This surround holds a headlight in the nose of a 1.2 kg toy vehicle that may hit a chair leg at 0.4 m/s; 120,000 are needed a year. Measured outward along the lamp's axis from the LED's rear face, the LED has a flange 10.8 mm across and 1 mm thick, a 10 mm body, and a dome that starts at 12.2 mm and ends at 17.2 mm. The two body shells part horizontally through the axis: from 4 mm outward they leave a 30.8 mm round hole, with their skin at about 12.6 mm, and further in each has two ribs, 8 mm wide and starting 15.6 mm from the axis, with a slot between them from -0.2 to 2.0 mm.

The shells close round the lamp, so they can hold it without screws. Two lugs, 11 mm wide and 1.8 mm thick, reach 18.5 mm from the axis into the ribs' slots, with 0.2 mm on each side. But the slots are open at their ends, and a child may turn the round lamp: plain lugs as wide as the ribs would be out of them after 2 x atan(4 / 15.6) = 29°, and a push would send the lamp inside. So each lug has two cheeks, 1.3 mm thick and 8.4 mm apart, that reach 1.4 mm back from it on both sides of the inner rib. With 0.2 mm a side, they stop the lamp within atan(0.2 / 15.6) = 0.7°. A knock brings 0.5 x 1.2 x 0.4² = 0.1 J, which passes through the lugs into the ribs; that is to be tested.

The skirt is 30.6 mm across and closes in to a raised rim at 18.3 mm. The rim stands 1.1 mm beyond the LED's dome, so a flat obstacle meets plastic first. A central tube guides the LED's straight body, and the flange stops against its end at 1 mm. The LED is glued there, since the tube has 0.06 mm of play a side and wouldn't keep it from sliding back out.

I mould it in ABS. Tube, skirt, lugs and cheeks all draw along the lamp's axis, so the mould needs no slides. The space between tube and skirt is cored out, which keeps the walls at about 1.2 to 2.5 mm.

CAD program (build123d, mm):

```python
"""Headlight bezel. A cone with a raised rim round a 10 mm LED. It looks along z."""

from build123d import *

SLIP = 0.06  # a side, where a moulded seat takes a part that doesn't move in it
HEADLIGHT = dict(x=74, y=-82, way=-1, r=15.3, length=18.3, led=10)  # y: the end inside the shell
LAMP_LUG = (11, 3.2, 1.8)  # wide, high, thick
LUG_CHEEK = (1.3, 1.4)  # thick, long: a lug's two cheeks stand beside the shell's 8 mm inner rib, so that the lamp can't turn


def block(x0, x1, y0, y1, z0, z1):
    return Solid.make_box(abs(x1 - x0), abs(y1 - y0), abs(z1 - z0), Plane((min(x0, x1), min(y0, y1), min(z0, z1))))


def lamp_lugs(lamp):
    wide, high, thick = LAMP_LUG
    cheek, back = LUG_CHEEK
    spans = [(-wide / 2, wide / 2, 0, thick), (-wide / 2, cheek - wide / 2, -back, 0), (wide / 2 - cheek, wide / 2, -back, 0)]
    return [block(x0, x1, s * (lamp["r"] - 1.2), s * (lamp["r"] + high), z0, z1) for x0, x1, z0, z1 in spans for s in (1, -1)]


r, top, led = HEADLIGHT["r"], HEADLIGHT["length"], HEADLIGHT["led"] / 2 + SLIP
with BuildPart() as bezel:
    with BuildSketch(Plane.XZ):
        with BuildLine():
            Polyline((11, top - 0.3), (10.7, top), (8.9, top), (8.6, top - 0.4), (led + 0.5, top - 5.5), (led, top - 6), (led + 0.13, 1), (led + 1.3, 1),
                     (led + 1.5, top - 7), (9.7, top - 2.6), (r - 2.1, top - 7.4), (r - 1.7, 0), (r, 0), (r - 0.15, top - 7.5))
            ThreePointArc((r - 0.15, top - 7.5), (13.5, top - 3.6), (11, top - 0.3))
        make_face()
    revolve(axis=Axis.Z)
    add(lamp_lugs(HEADLIGHT))

result = bezel.part
```
